Thumb piece for the latch of a server power supply, pushed onto the latch's flat steel tang from the front.
- Datum: a plane 12.9 mm in front of the panel, on the tang's middle. The tang is 0.7 mm thick and points forward. It is 12 mm high up to 5.5 mm from the datum, then 7 mm high up to 11.7 mm.
- Two sprung barbs, 8 mm over their tips, face back at 10.2 mm.
- The thumb pushes left with up to 20 N; the tang moves about 8 mm and tilts.
- A mains plug's side lies 2.9 mm left of the middle; the tab must clear it at rest.
- A harder push should land on the inlet's rim, 10.4 mm behind the datum and 3.1 to 6.3 mm below the middle.
- Reach at most 20 mm forward of the datum.
- Easy to spot; flame class V-0.
- 200,000 a year.

Orange PC-ABS V0, injection moulded, gives the colour and the flame class without paint. The body is 3.8 mm thick, so it stands 1 mm clear of the plug, and 15.6 × 12.2 mm to suit a thumb.

The pocket follows the tang in two steps. The tang's shoulders seat at 5.5 mm, and its barbs spring out behind a ledge at 10 mm, so the tab is held both ways with 0.2 mm of play. The pocket leaves 1.4 mm of wall on each side at the mouth.

The slot runs right through to the front. The mould's core then shuts against a blade from the other side and is held at both ends, and the ledge needs no slide. The faces have draft.

A heel, 1.3 × 5 mm, reaches 7 mm back. It sits low, in line with the inlet's rim, so that a hard push ends there and not on the latch.

CAD program (CadQuery, mm):

```python
"""Release tab. z runs from the mouth to the front."""

import math

import cadquery as cq

STRIP_T = 0.7
STRIP_H = 12
TAB_T, TAB_H, TAB_LONG, TAB_SEAT, TAB_GRIP, HEEL = 3.8, 15.6, 12.2, 5.5, 10, 7
TANG_H = 7
BARB = 0.5
TANG_PLAY = 0.3

tab = (
    cq.Workplane("XY")
    .rect(TAB_T, TAB_H)
    .extrude(TAB_LONG, taper=1)
    .edges(">Z and |X")
    .fillet(3)
    .edges()
    .filter(lambda e: e.Center().z > 0.1 and abs(e.Center().x) > 1)
    .fillet(0.8)
)

# the heel meets the inlet's rim if the thumb pushes on past the stop
heel = (
    cq.Workplane("XY", origin=(0.7 - TAB_T / 2, 3.3 - TAB_H / 2, 0))
    .placeSketch(cq.Sketch().rect(1.3, 5).vertices().fillet(0.4))
    .extrude(HEEL, taper=0.6)
    .mirror("XY")
)
tab = tab.union(heel)

for high, deep in ((STRIP_H, TAB_SEAT), (TANG_H, TAB_GRIP)):  # stepped pocket for the tang
    pocket = (
        cq.Workplane("XY")
        .rect(STRIP_T + TANG_PLAY, high + TANG_PLAY)
        .extrude(deep, taper=0.5)
    )
    tab = tab.cut(pocket)

# the barbs catch on this floor
barb_t, barb_h = STRIP_T + TANG_PLAY + 0.1, TANG_H + 2 * BARB + TANG_PLAY
flare = 2 * TAB_LONG * math.tan(math.radians(0.6))
barb_room = (
    cq.Workplane("XY", origin=(0, 0, TAB_GRIP))
    .rect(barb_t, barb_h)
    .workplane(offset=TAB_LONG)
    .rect(barb_t + flare, barb_h + flare)
    .loft(ruled=True)
)
tab = tab.cut(barb_room)

result = tab
```
